A robot's base plate, 3 mm thick, carries on each side two upright 12 mm guide rods for a sprung wheel, and one bracket is to hold their ends above and below it, left and right, 4,000 a year. From the bracket's centre, M6 bolts pass the plate at 14 mm to each side and 88 fore and aft, with a 4 mm pin midway between each pair, and the rods, 117 mm long with M5 threads in their ends, stand 9 mm to one side and 48 fore and aft. The sliding parts need 62 mm fore and aft and an open side for the axle, the wheel starts 29.8 mm outboard, and on the upper bracket stand a 40 mm pillar, centred 10 mm aft, with three M4 threads on a 32 mm circle and up to 550 N on it, and a cover held by M3 screws 61 mm fore and aft.

One shape for four places suggests a symmetrical hat section, laser cut from 3 mm S235 and folded four times, with no tooling of its own. It is 60 mm high, so two crowns and the plate between them leave exactly the rods' 117 mm. The walls stand 144 mm apart inside, 10 mm clear of the sliding parts at each end, and both sides stay open for the axle.

At 50 mm wide it keeps 4.8 mm from the wheel. The rod holes are doubled at ±9 mm, so that the same piece serves left and right. One pin has a round hole and the other a slot, which locates the bracket without fighting the pins' spacing.

The pillar's 550 N bends the crown with about 9 N m, as the walls partly clamp its ends and the pillar spreads the load over 40 mm. Between the pillar's screw holes 41 mm of width remain, which gives about 150 MPa, well under yield. The M3 holes are tapped in the sheet.

CAD program (build123d, mm):

```python
"""Suspension bracket. A hat section: one hangs under the base plate as the cradle, one stands on it as the bridge. A pin in a hole and one in a slot locate it."""

import math
from build123d import *

FRAME_T = 3
CLEAR = {2.5: 2.9, 3: 3.4, 4: 4.5, 5: 5.5, 6: 6.6}  # ISO 273 clearance holes
COVER_SCREW_Y = 61
POST_PCR = 16
POST_SCREW_START = 30
SIDE_X = 121
SIDE_POST_Y = 10
BRACKET_HALF, CRADLE_W, CRADLE_H = 75, 50, 60
CRADLE_END, CRADLE_BOLTS = 98, (28, 176)
CRADLE_PIN_SLOT = (6, 4.3)
ROD_Y = 48
CARRIER_X = 130


def grid(pitches, x=0, y=0):
    return [(x + i * pitches[0] / 2, y + j * pitches[1] / 2) for i in (1, -1) for j in (1, -1)]


def circle_of(count, r, start=0, x=0, y=0):
    return [(x + r * math.cos(a), y + r * math.sin(a)) for a in (math.radians(start + 360 * k / count) for k in range(count))]


def post_screws(*posts):
    return [p for x, y in posts for p in circle_of(3, POST_PCR, POST_SCREW_START, x, y)]


def outline(points, plane=Plane.XY):
    """A face inside straight lines."""
    return plane * Face(Wire.make_polygon(points))


def folded(corners, t, plane=Plane.YZ):
    """The section of a sheet folded along these points of its middle line, with an inside radius of one thickness."""
    points = [Vector(*p) for p in corners]
    ways = [(b - a).normalized() for a, b in zip(points, points[1:])]
    normals = [Vector(-w.Y, w.X) for w in (ways[0], *ways, ways[-1])]
    mitres = [(a + b) * (t / 2 / (1 + a.dot(b))) for a, b in zip(normals, normals[1:])]
    with BuildSketch() as section:
        add(outline([p + m for p, m in zip(points, mitres)] + [p - m for p, m in zip(points, mitres)][::-1]))
        for point, mitre, before, after in zip(points[1:], mitres[1:], ways, ways[1:]):
            inward = mitre if before.cross(after).Z > 0 else -mitre
            fillet(section.vertices().sort_by_distance(point + inward)[0], t)
            fillet(section.vertices().sort_by_distance(point - inward)[0], 2 * t)
    return plane * section.sketch.face()


wall, foot, crown = BRACKET_HALF - FRAME_T / 2, FRAME_T / 2, CRADLE_H - FRAME_T / 2
with BuildPart() as bracket:
    extrude(folded([(-CRADLE_END, foot), (-wall, foot), (-wall, crown), (wall, crown), (wall, foot), (CRADLE_END, foot)], FRAME_T), amount=CRADLE_W / 2, both=True)
    for d, places in ((CLEAR[6], grid(CRADLE_BOLTS)), (CLEAR[5], grid((2 * (CARRIER_X - SIDE_X), 2 * ROD_Y))), (CLEAR[4], post_screws((0, SIDE_POST_Y))),
                      (3, [(0, COVER_SCREW_Y), (0, -COVER_SCREW_Y)]), (CRADLE_PIN_SLOT[1], [(0, -CRADLE_BOLTS[1] / 2)])):
        with Locations(places):
            Hole(d / 2)
    with BuildSketch(), Locations((0, CRADLE_BOLTS[1] / 2)):
        SlotOverall(*CRADLE_PIN_SLOT, rotation=90)
    extrude(amount=FRAME_T, mode=Mode.SUBTRACT)

result = bracket.part
```
